Between two flat panels in the lower half of a wooden door stands a short post. It keeps the rails above and below it at their distance and gives each panel's edging something to hold on to.

- The rails are 56 mm thick and 610 mm apart.
- Each has a mortise facing the post, centred on its thickness and on the post: 70.2 mm wide, 18.2 thick and 52 deep.
- Edgings on both faces lap the post by 6 mm along each side and are glued to it.
- The uprights on either side stand 700 mm apart, and each panel field between post and upright must be 300 mm wide.
- No outside load acts on it directly, but the door is racked by 600 N on its free edge.
- Rain reaches the outer face. 120 are made a year.

Two 300 mm fields between uprights 700 mm apart leave 100 mm for the post. It is spruce, 56 mm thick to lie flush with the rails, and 610 mm long between shoulders.

Since it only spaces the rails, stub tenons 50 mm long are enough. They are 18 mm thick and 70 wide, glued on their cheeks, with 2 mm of room at the mortise's bottom so that the shoulders close first.

The tenons are 15 mm narrower than the post on each side. Those shoulders cover the ends of the mortises, where water from a panel's edge could otherwise run in.

Saw and router do all the work: square ends, tenons cut from both faces, then narrowed on edge. The post's edges are rounded to 2 mm, which turns each joint line into a shallow groove.

The model, in FreeCAD:

```python
"""Lower muntin, the post, drawn lying down: X runs along its length from the middle,
Y through the door's thickness from the middle, Z across its width from one edge."""

import FreeCAD as App
import Part
from FreeCAD import Vector

LEAF_T = 56
FLOOR_GAP = 12
MUNTIN_W = 100
BOTTOM_RAIL_W = 170
LOCK_RAIL_Z = 792
EASE = 2  # rounded edges, which meet as a groove at each joint
TENON_T = 18
STUB_L = 50
COVER = 15  # a shoulder beside each tongue keeps water out of its mortise
LOWER_H = LOCK_RAIL_Z - FLOOR_GAP - BOTTOM_RAIL_W
length = LOWER_H
width = MUNTIN_W
reach = STUB_L
tongue = (COVER, MUNTIN_W - COVER)

part = Part.makeBox(length, LEAF_T, width, Vector(-length / 2, -LEAF_T / 2, 0))
# the edges along X and Z
eased = [e for e in part.Edges if e.BoundBox.YLength < 1]
part = part.makeFillet(EASE, eased)

tenons = Part.makeBox(
    length + 2 * reach,
    TENON_T,
    tongue[1] - tongue[0],
    Vector(-length / 2 - reach, -TENON_T / 2, tongue[0]),
)

result = part.fuse(tenons).removeSplitter()
Part.show(result)
```
